- Closes the vacuum channels in the underside of a heated 6061 plate, 365 x 200 mm.
- Datum: the plate's middle; x along, y across, in mm.
- Seal: 2 mm silicone cord in a 1.5 mm deep groove, round a 314 x 152 path.
- Threads in the plate: sixteen M4 at x ±22, ±86, ±150 with y ±82, and x ±164 with y ±30.
- Passing through: M6 levelling screws at (±163.5, ±60); M5 hold-downs at (±174, ±60); air, 6 mm bore, at (-140, 0), with an 18 mm O-ring pressed on from below; heater leads in an 8 mm sleeve at (70, 90.5).
- Hung below: cut-out on M3 at (±12, 82); clips and earth on M4 at (-64, 82), (±48.5, 82).
- A deck lies 6 mm below the heated plate; a foam seal needs 2 mm of that. The hung parts reach down through an opening in the deck, 252 x 23 mm, with its middle at (-44, 83.5).
- 0.8 bar below ambient inside; 20 to 100 °C.
- 150 a year.

Between heated plate and deck there are 6 mm, and the foam takes 2. That leaves 4 mm for the plate with its screw heads, so all sixteen M4 screws are countersunk. The countersinks are 2.2 mm deep and leave 1.8 mm of metal under the heads.

The plate is 6061, like the one above it. Steel would grow about 0.3 mm less over 365 mm and 80 K, and would drag on seal and screws. The vacuum presses the plate against the metal between the channels, so it needs no ribs.

It is cut from 4 mm rolled sheet, taped down and milled: outline, holes and countersinks in one set-up. The levelling and hold-down screws pass through 6.6 mm holes. The M3 and M4 screws of the hung parts have 3.4 and 4.5 mm holes and reach the threads above. Air and leads get 6 and 8 mm holes.

The part in CadQuery (millimetres):

```python
"""Closing plate."""

import cadquery as cq

CLEAR = {3: 3.4, 4: 4.5, 5: 5.5, 6: 6.6}
BEARER_Y = 60
BED_L = 365
BED_W = 200
CLOSING_T = 4
PORT_X = -140
RIM_X, RIM_Y = 164, 82  # the screws' lines, outside the seal
CLOSING_SCREWS = [(x, y) for x in (-150, -86, -22, 22, 86, 150) for y in (-RIM_Y, RIM_Y)] + [(x, y) for x in (-RIM_X, RIM_X) for y in (-30, 30)]
POSTS, BED_SCREWS = ([(side * x, y) for side in (-1, 1) for y in (-BEARER_Y, BEARER_Y)] for x in (163.5, 174))
CUTOUT_SCREWS, BED_EARTH_AT = [(x, RIM_Y) for x in (-12, 12)], (-48.5, RIM_Y)  # for parts hung below
LOOM_CLIPS = [(x, RIM_Y) for x in (-64, 48.5)]
HEATER_GROMMET_AT = (70, 90.5)
HEATER_GROMMET = (8, 6)
AIR_BORE = 6


def countersink(body, places, m):
    """For ISO 10642 heads."""
    return (
        body.faces("<Z").workplane(origin=(0, 0, 0))
        .pushPoints(places)
        .cskHole(CLEAR[m], 2 * 1.12 * m, 90)
    )


plate = cq.Workplane("XY").box(BED_L, BED_W, CLOSING_T, centered=(True, True, False))
plate = countersink(plate, CLOSING_SCREWS, 4)
plate = (
    plate.faces(">Z").workplane(origin=(0, 0, 0))
    .pushPoints(POSTS + BED_SCREWS).hole(CLEAR[6])
    .pushPoints(CUTOUT_SCREWS).hole(CLEAR[3])
    .pushPoints([*LOOM_CLIPS, BED_EARTH_AT]).hole(CLEAR[4])
    .pushPoints([HEATER_GROMMET_AT]).hole(HEATER_GROMMET[0])
    .pushPoints([(PORT_X, 0)]).hole(AIR_BORE)
)

result = plate
```
